- Turns the fore-and-aft motion of a pushrod into the sideways motion of a slider that sets a tail rotor's pitch.
- Pivot: an M2 screw with two flanged bearings, 2 x 5 x 2.5, flange 6.2 x 0.6, one from each side. Their inner rings stand out 0.4 mm at both ends, and the screw clamps them.
- Slider: a 4.75 mm ball, 15 mm behind the pivot, moves 3.4 mm each way across the boom. Its ring can turn a little on the shaft.
- Pushrod: moves 2.6 mm each way along the boom with up to 14 N, and clips on a 4.75 mm ball with a thread-forming M2 stud.
- Any slack becomes slack in the steering.
- One a year.

The travels set the arms: 15 × 2.6/3.4 = 11.5 mm for the pushrod, at right angles to the 15 mm arm for the slider. With 14 N at the rod the slider gets 14 × 11.5/15 = 11 N. Next to the hub that bends an arm 4.6 wide and 3.6 thick with about 10 MPa, which printed PA12 carries easily.

Printing alone would leave loose seats, so the two that matter are printed 0.5 mm under size and reamed in a jig. The program draws them finished: for the print they must be set to 4.45 and 4.28 mm, or the reamer may find nothing to cut. The hub's bore is 4.95 mm, a press fit for the 5 mm bearings, and the slider's eye is 4.78 mm, 0.03 over the ball. That eye is a plain cylinder, so the ball can ride along it while the arm swings. The hub is 4.6 mm deep and takes both bearings from outside. Their inner rings then meet in the middle, 2 × (2.5 − 0.6 + 0.4) = 4.6 mm, so the screw can be tight without squeezing the balls; bearings with plain inner rings won't do. A hub that prints deeper must be rubbed down to 4.6 mm, or the rings don't meet and the screw squeezes the balls after all. The other arm has a 1.7 mm pilot hole for the stud.

The part in CadQuery (millimetres):

```python
"""Bell crank. About its pivot, which has two bearings; the long arm's bore takes the slider's ball, the short one carries the pushrod's."""

import cadquery as cq

PILOT = 1.7
LEAD_IN = 0.3
PLASTIC_FIT = 0.99
BEARINGS = {
    "Lever": (2, 5, 2.5, 6.2, 0.4, "flanged ball bearing MF52ZZ 2 x 5 x 2.5, extended inner ring", 0.25),
}
LINK_PLAY = 0.03  # of the slider's ball in its eye, on the diameter
BALL_D = 4.75
CRANK_ARMS = (15, 11.5)
CRANK_T = 3.6
CRANK_W = 4.6
CRANK_HUB = (7.4, 4.6)

long_arm, short_arm = CRANK_ARMS
hub_bore = BEARINGS["Lever"][1] * PLASTIC_FIT
ball_bore = BALL_D + LINK_PLAY

# Arms, hub and the ball's eye
part = (
    cq.Workplane("XY")
    .center(-long_arm / 2, 0)
    .slot2D(long_arm + CRANK_W, CRANK_W)
    .extrude(CRANK_T)
)
part = part.union(
    cq.Workplane("XY")
    .center(0, short_arm / 2)
    .slot2D(short_arm + CRANK_W, CRANK_W, 90)
    .extrude(CRANK_T)
)
part = part.union(cq.Workplane("XY").circle(CRANK_HUB[0] / 2).extrude(CRANK_HUB[1]))
part = part.union(cq.Workplane("XY").center(-long_arm, 0).circle(7 / 2).extrude(CRANK_T))

# A reamed hole has a lead-in.
part = (
    part.copyWorkplane(cq.Workplane("XY", origin=(0, 0, CRANK_HUB[1])))
    .pushPoints([(0, 0)])
    .cskHole(hub_bore, hub_bore + 2 * LEAD_IN, 90)
)
part = (
    part.copyWorkplane(cq.Workplane("XY", origin=(0, 0, CRANK_T)))
    .pushPoints([(-long_arm, 0)])
    .cskHole(ball_bore, ball_bore + 2 * LEAD_IN, 90)
)
part = (
    part.copyWorkplane(cq.Workplane("XY", origin=(0, 0, CRANK_T)))
    .pushPoints([(0, short_arm)])
    .hole(PILOT)
)

result = part
```
